A sprocket shaft turns in two sealed ball bearings, 25 × 47 × 12 mm, inside an aluminium housing. The part wanted keeps the two outer rings apart.

- Housing bore: 47 mm. The outer rings slide in and are held between a shoulder and a circlip.
- The inner rings are held 18 mm apart by a steel tube, 31 mm outside, that turns with the shaft.
- The two gaps must match, or the bearings are forced against each other.
- Faces may bear on the outer rings only, and must reach in to a diameter of 43.8 mm or less.
- End load: about 300 N, from the track's side push.
- The housing warms up in use.
- It must drop in by hand. 120 a year.

This is a plain ring, 18 mm long like the tube on the shaft, so neither bearing is loaded by the other. It is turned from aluminium tube, parted off and faced to length. Aluminium grows with the housing round it, and so a little more than the steel tube: over a rise of 40 °C, 18 × 0.000011 × 40 = 0.008 mm, which the bearings' own end play takes up. 300 N on about 400 mm² is under 1 MPa, so steel isn't needed and would add weight.

The outside is 46.8 mm, 0.2 mm under the bore, to drop in by hand. Small chamfers lead it into the bore and leave no burr on its outer edges. The 41 mm bore gives each outer ring a firm face and still stands 5 mm clear of the turning tube.

CAD program (FreeCAD, mm):

```python
"""Bearing spacer."""

import FreeCAD as App
import Part
from FreeCAD import Vector

SHAFT_D = 25
DRIVE_BEARING = (SHAFT_D, 47, 12)  # 6005
BEARING_GAP = 18


def turned(*points):
    """A piece revolved about z from (diameter, z) points."""
    corners = [Vector(d / 2, 0, z) for d, z in points]
    profile = Part.Face(Part.makePolygon(corners + corners[:1]))
    return profile.revolve(Vector(0, 0, 0), Vector(0, 0, 1), 360)


def sleeve(outer, bore, length, lead):
    return turned((bore, 0), (outer - 2 * lead, 0), (outer, lead), (outer, length - lead), (outer - 2 * lead, length), (bore, length))


result = sleeve(DRIVE_BEARING[1] - 0.2, 41, BEARING_GAP, 0.3)
Part.show(result)
```
